One small gear goes on all three motors of a radio-controlled toy: two for driving, one for lifting the body. That makes 600,000 a year.

The motor shaft is plain round steel, 2.0 mm, and stands 9.5 out of the motor's front face; a boss around it stands 1.6 out. Measured from that face, the gear that you drive begins at 1.7 on the drive motors and at 2.4 on the lift motor, and is 1.9 wide. It has 29 teeth at a centre distance of 9.75, or 34 teeth at 11.0. Both are module 0.5, 20° pressure angle, with a profile shift of −0.3.

The motor runs at 12,000 rpm and stalls at 3 mN m. Light grease, indoor use. It has to be quiet and must not slip on the shaft.

Both centre distances give the same answer: 10 teeth. So few teeth would be undercut, and a shift of +0.3 thickens their roots. It balances the mating gears' −0.3, so the centres stay standard.

The load is small: 3 mN m on a 2.5 mm radius is 1.2 N at the teeth. Acetal carries that easily, runs quietly and can be moulded complete. All teeth lie in one half of the tool, so no parting line crosses them, and the gate is on the flat face.

Grip on the shaft sets the length. The mesh needs only 1.9 mm, but I make the pinion 3.5 long to give the press fit more hold. The bore is 1.95 on a 2.0 shaft, with a lead-in at one end so that it starts straight in a hand press. About 1 mm of material remains between the bore and the tooth roots.

CAD program (FreeCAD, mm):

```python
"""Motor pinion. Its end with the lead-in lies on z = 0 and faces the motor, 1.7 from the motor's front face on the drive motors and 2.4 on the lift motor."""

import FreeCAD as App
import Part
from FreeCAD import Vector
from math import acos, cos, degrees, pi, radians, sin, tan

MODULE, SHIFT, BACKLASH = 0.5, 0.3, 0.09
PINION_TEETH = 10
PINION_BORE = 1.95
PINION_L = 3.5


def polar(r, angle):
    return Vector(r * cos(radians(angle)), r * sin(radians(angle)), 0)


def flank(module, teeth, shift):
    """(radius, half angle) along one flank of an involute tooth, from root to tip."""
    pitch = module * teeth / 2
    base, root, tip = pitch * cos(radians(20)), pitch + module * (shift - 1.25), pitch + module * (shift + 0.95)
    middle = (pi / 2 + 2 * shift * tan(radians(20)) - BACKLASH / 2 / module) / teeth + tan(radians(20)) - radians(20)
    radii = [root, base, (base + tip) / 2, tip]
    return [(r, degrees(middle - tan(a) + a)) for r in radii for a in [acos(min(base / r, 1))]]


def toothed(side, teeth):
    """The outline of a gear, its first tooth on +x."""
    pitch_angle = 360 / teeth
    edges = []
    for k in range(teeth):
        up = [polar(r, pitch_angle * k - a) for r, a in side]
        down = [polar(r, pitch_angle * k + a) for r, a in reversed(side)]
        next_root = polar(side[0][0], pitch_angle * ((k + 1) % teeth) - side[0][1])
        edges += [
            Part.makeLine(up[0], up[1]),
            Part.Arc(*up[1:]).toShape(),
            Part.makeLine(up[-1], down[0]),
            Part.Arc(*down[:3]).toShape(),
            Part.makeLine(down[2], down[3]),
            Part.makeLine(down[3], next_root),
        ]
    return Part.Wire(edges)


outline = toothed(flank(MODULE, PINION_TEETH, SHIFT), PINION_TEETH)
gear = Part.Face(outline).extrude(Vector(0, 0, PINION_L))

bore = Part.makeCylinder(PINION_BORE / 2, PINION_L)
lead_in = Part.makeCone((PINION_BORE + 0.5) / 2, (PINION_BORE + 0.5) / 2 - 0.3, 0.3)
gear = gear.cut(bore).cut(lead_in)

result = gear
Part.show(result)
```
